- Job: carries the elbow motor's torque into a robot's reducer. 1,500 a year.
- Datum: the reducer's mounting face, z = 0, with z pointing into the reducer.
- Motor shaft: 16 mm, from z = −14 to 20, with a 5 mm key and an M5 thread in its end.
- It drives three gears of 54 teeth, module 1, on a 36 mm radius, from z = 59 to 70. The ratio is 3:1.
- A 28 × 40 × 7 lip seal runs on it from z = −8 to −1. The reducer's bore beyond is 32 mm.
- Motor and pinion go in together, through the fitted seal.
- Torque 5.4 N m, peak 10 N m, at up to 4,400 rpm, in grease.

The 3:1 ratio and module 1 give 18 teeth with a 20 mm tip circle, so they pass the 28 mm seal. A cone in front of the hub then opens the lip gently.

At peak, the teeth carry 10 / 0.009 = 1,100 N, shared by three gears. The seal's lip runs at 28 mm × π × 4,400 rpm = 6.5 m/s. Both want a hard surface, so the piece is 16MnCr5, turned, hobbed and case-hardened all over; bore and seal track are then ground.

The teeth are 13 mm wide, and overlap the 11 mm contact at both ends. Behind them the stem drops to 15 mm, below the 15.5 mm root, so that the hob runs out freely. A long M5 screw draws the bore's floor onto the shaft's end at z = 20. The 22 mm groove beside that floor gives the keyway slotter its run-out.

The part in CadQuery (millimetres):

```python
"""Elbow pinion."""

import math
import cadquery as cq

LEAD_IN = 0.5
HOBBED = 0.06
PINION_TEETH = 18
PINION_WIDTH = 13
PINION_PLAY = 0.02

# Elbow motor
SHAFT = 16
SEAT = 6
TIP = 40
KEY = 5
KEY_TOP = SHAFT / 2 + 2.3  # DIN 6885
END_SCREW_CLEAR = 5.5

# Small drive
WALL = 20
END = 58
MODULE = 1
HUB = 28


def flank(module, teeth, backlash, tip=1.0, root=1.25):
    """Radius and half angle of an involute tooth of 20 degrees, from root to tip."""
    pitch, angle = module * teeth / 2, math.radians(20)
    base, low, high = pitch * math.cos(angle), pitch - root * module, pitch + tip * module
    half = (math.pi * module / 2 - backlash) / (2 * pitch) + math.tan(angle) - angle
    last = math.sqrt((high / base) ** 2 - 1)
    rolls = [last * k / 4 for k in range(5)]
    return [(low, half)] + [(base * math.hypot(1, t), half - t + math.atan(t)) for t in rolls]


def gear(sketch, module, teeth, backlash=HOBBED):
    """Draw the closed outline of the gear on a workplane."""
    side = flank(module, teeth, backlash)
    for k in range(teeth):
        middle = 2 * math.pi * k / teeth
        up, down = (
            [(r * math.cos(middle + way * a), r * math.sin(middle + way * a)) for r, a in side]
            for way in (-1, 1)
        )
        sketch = sketch.moveTo(*up[0]) if k == 0 else sketch.lineTo(*up[0])
        sketch = (
            sketch.lineTo(*up[1])
            .threePointArc(up[3], up[5])
            .lineTo(*down[5])
            .threePointArc(down[3], down[1])
            .lineTo(*down[0])
        )
    return sketch.close()


seat, tip, c = SHAFT + PINION_PLAY, MODULE * (PINION_TEETH + 2), LEAD_IN
mouth, floor, end = SEAT - WALL + 1, TIP - WALL, END + PINION_WIDTH
stem, relief, through = int(MODULE * (PINION_TEETH - 2.5)), 2 * KEY_TOP + 1.4, END_SCREW_CLEAR

# Diameter and height round the section
profile = [
    (SHAFT + 2 * c, mouth),
    (HUB - 2, mouth),
    (HUB, mouth + 2),
    (HUB, floor + 4),
    (tip, floor + 12),
    (tip, END - 16),
    (stem, END - 16),
    (stem, END),
    (tip, END),
    (tip, end - c),
    (tip - 2 * c, end),
    (through, end),
    (through, floor),
    (relief, floor),
    (relief, floor - 4),
    (seat, floor - 4),
    (seat, mouth + c),
]
pinion = (
    cq.Workplane("XZ")
    .polyline([(d / 2, z) for d, z in profile])
    .close()
    .revolve(360, (0, 0, 0), (0, 1, 0))
)

# Tooth gaps
blank = cq.Workplane("XY", origin=(0, 0, END - 4)).circle(MODULE * (PINION_TEETH / 2 + 2))
gaps = gear(blank, MODULE, PINION_TEETH).extrude(PINION_WIDTH + 4)
pinion = pinion.cut(gaps)

# Keyway
keyway = cq.Workplane("XY", origin=(0, 0, -WALL)).box(
    KEY_TOP, KEY, TIP - 3, centered=(False, True, False)
)
pinion = pinion.cut(keyway)

result = pinion
```
